- Purpose: carries an encoder's glass code disc and ring magnet on the rear end of a motor shaft.
- Datum: the shaft's end face z = 0, z rearward.
- Shaft: 8 mm stub, 5.5 mm long, from a 12 mm shoulder; M3 thread in its end. Screw head 5.7 mm across and 1.65 mm high, on a 7 mm washer 0.5 mm thick.
- Disc: 32 x 14 x 1 mm, front face at z = 3.9. Its track, at 13.5 mm radius, is aligned to the shaft's bore under a microscope and then glued.
- Magnet: 11 x 6.5 x 2.5 mm, magnetised across, rear face at z = 4.9.
- Fixed plate round the hub: 14.6 mm bore, z = -5 to -2.5.
- 6000 rpm, about 100 °C, no outside load.
- 20,000 a year.

Accuracy and magnetism decide this piece. Aluminium 6061-T6 does not short the magnet's field as steel would, and it turns cleanly from bar.

Disc seat and magnet pocket are cut in one chucking. The shaft's bore, 8.01 mm, is cut from the other side after parting off, so the two need not run true to each other. The disc's spigot is therefore 13.9 mm in a 14 mm hole: 0.05 mm all round to shift the track until it runs true to the bore. A 19 mm flange, 1.5 mm thick, backs the glass inside its track.

A 1.3 mm web rests on the shaft's end and is clamped there by the M3 screw, which fixes the disc's height. The hub stops 0.5 mm short of the shoulder, so only the web seats. The screw's head reaches into the magnet's bore. Outside, the hub is 14 mm, 0.3 mm clear of the fixed plate.

CAD program (CadQuery, mm):

```python
"""Encoder hub.

Built rearward along z from its front end, which lies 5 mm in front of the shaft's end face: z = 5 here is the brief's z = 0.
Names that end in _AT are distances behind the motor's mounting face.
"""

import cadquery as cq

CLEAR = {2: 2.4, 2.5: 2.9, 3: 3.4, 4: 4.5}  # clearance holes
STUB_D = 8
STUB_AT = 127.5
SHAFT_END_AT = 133
SHIELD_AT = 89
SHIELD_L = 32
PLATE_AT = SHIELD_AT + SHIELD_L
PLATE_H = 9.5
CARRIER_AT = PLATE_AT + PLATE_H
CARRIER_H = 9.5
ENCODER_BOARD_AT = CARRIER_AT + CARRIER_H
READ_HEAD_T = 0.9
READ_GAP = 1.3
GAP_OPENS = 0.1  # heat and the bearings' preload open the gap, so it is built that much closer
DISC_BORE = 14
DISC_T = 1
DISC_AT = ENCODER_BOARD_AT - READ_HEAD_T - (READ_GAP - GAP_OPENS) - DISC_T
DISC_HUB_D, DISC_HUB_AT, DISC_FLANGE_D, DISC_FLANGE_T = 14, STUB_AT + 0.5, 19, 1.5
WASHER_AT = SHAFT_END_AT + 1.3
WASHER_SINK_D = 7.5
RING_MAGNET = (6.5, 11, 2.5)


DISC_HUB_L, DISC_SEAT, WASHER_SEAT, STUB_SEAT = [at - DISC_HUB_AT for at in (DISC_AT + DISC_T, DISC_AT, WASHER_AT, SHAFT_END_AT)]
DISC_HUB_OUT = [(DISC_BORE / 2 - 0.35, DISC_HUB_L), (DISC_BORE / 2 - 0.05, DISC_HUB_L - 0.3), (DISC_BORE / 2 - 0.05, DISC_SEAT), (DISC_FLANGE_D / 2, DISC_SEAT), (DISC_FLANGE_D / 2, DISC_SEAT - DISC_FLANGE_T),
                (DISC_HUB_D / 2, DISC_SEAT - DISC_FLANGE_T), (DISC_HUB_D / 2, 0)]
MAGNET_POCKET = [(RING_MAGNET[1] / 2 + 0.35, DISC_HUB_L), (RING_MAGNET[1] / 2 + 0.05, DISC_HUB_L - 0.3), (RING_MAGNET[1] / 2 + 0.05, DISC_HUB_L - RING_MAGNET[2]), (WASHER_SINK_D / 2, DISC_HUB_L - RING_MAGNET[2])]
STUB_BORE = STUB_D + 0.01  # H6
STUB_SOCKET = [(STUB_BORE / 2 + 0.4, 0), (STUB_BORE / 2, 0.4), (STUB_BORE / 2, STUB_SEAT)]

web = [(CLEAR[3] / 2, STUB_SEAT), (CLEAR[3] / 2, WASHER_SEAT), (WASHER_SINK_D / 2, WASHER_SEAT)]
hub = (
    cq.Workplane("XZ")
    .polyline([*DISC_HUB_OUT, *STUB_SOCKET, *web, *MAGNET_POCKET[::-1]])
    .close()
    .revolve(360, (0, 0, 0), (0, 1, 0))
)

result = hub
```
